- A water bath of 1.5 mm stainless 304 needs support above a 2 mm steel chassis floor. Two of these carry it, one at each side; 120 a year.
- Datum: the point on the chassis floor under the bath's centre.
- The bath's flat underside lies 54 mm above the floor and reaches 220 mm to each side and 119 mm to front and back.
- Chassis holes for M4: 180 mm to the side, 70 mm in front of and behind centre. Only their underside can be reached once the bath is in.
- A heating plate under the bath reaches 150 mm to each side and runs at up to 80 °C; keep at least 10 mm from it.
- Load: about 14 kg with the bath full, plus knocks when the instrument is carried.
- Warm, damp surroundings with occasional spills.

A bent channel gives a broad face to the bath and another to the floor, with an upright web between them. It is laser-cut from 2 mm stainless 304, the bath's own material, so it can be welded to the bath and passivated with it.

The channel is 54 mm high and 200 mm long. Half the full bath puts about 70 N on it, which is little for a 200 × 2 mm web; the length is there to steady the bath against knocks from front and back.

Both flanges are 26 mm wide and point outward. The web then stands 15 mm from the hot plate, and the floor holes lie 15 mm out from the web's face, clear of the bend.

The lower flange has two 5.4 mm holes for M4 press nuts. These must be of hardened stainless (420), for ordinary ones are too soft to clinch in 304 and would turn with the screw. Screws enter from under the chassis, so nothing has to be held inside. The part is symmetrical front to back, and the same piece turned round serves the other side.

CAD program (CadQuery, mm):

```python
"""Tank leg. The origin is on the chassis floor, midway along the web's face toward the heating plate, 165 mm to the side of the point under the bath's centre; x points outward.
FLOOR and TANK_Z are heights above the bench."""

import cadquery as cq

SHEET = 2  # leg and chassis floor; the inside bend radius is one thickness
CLINCH_HOLE = {3: 4.2, 4: 5.4, 6: 8.7}
FOOT = 10
FLOOR = FOOT + SHEET
TANK_Z = (66, 174)
LEG_LONG = 200
LEG_WIDE = 26
LEG_SCREWS = [(15, -70), (15, 70)]

high = TANK_Z[0] - FLOOR

inside = (
    cq.Workplane("XY", origin=(SHEET, 0, SHEET))
    .box(LEG_WIDE, LEG_LONG, high - 2 * SHEET, centered=(False, True, False))
    .edges("|Y and <X")
    .fillet(SHEET)
)
holes = cq.Workplane("XY").pushPoints(LEG_SCREWS).circle(CLINCH_HOLE[4] / 2).extrude(SHEET)

result = (
    cq.Workplane("XY")
    .box(LEG_WIDE, LEG_LONG, high, centered=(False, True, False))
    .edges("|Y and <X")
    .fillet(2 * SHEET)
    .cut(inside)
    .cut(holes)
)
```
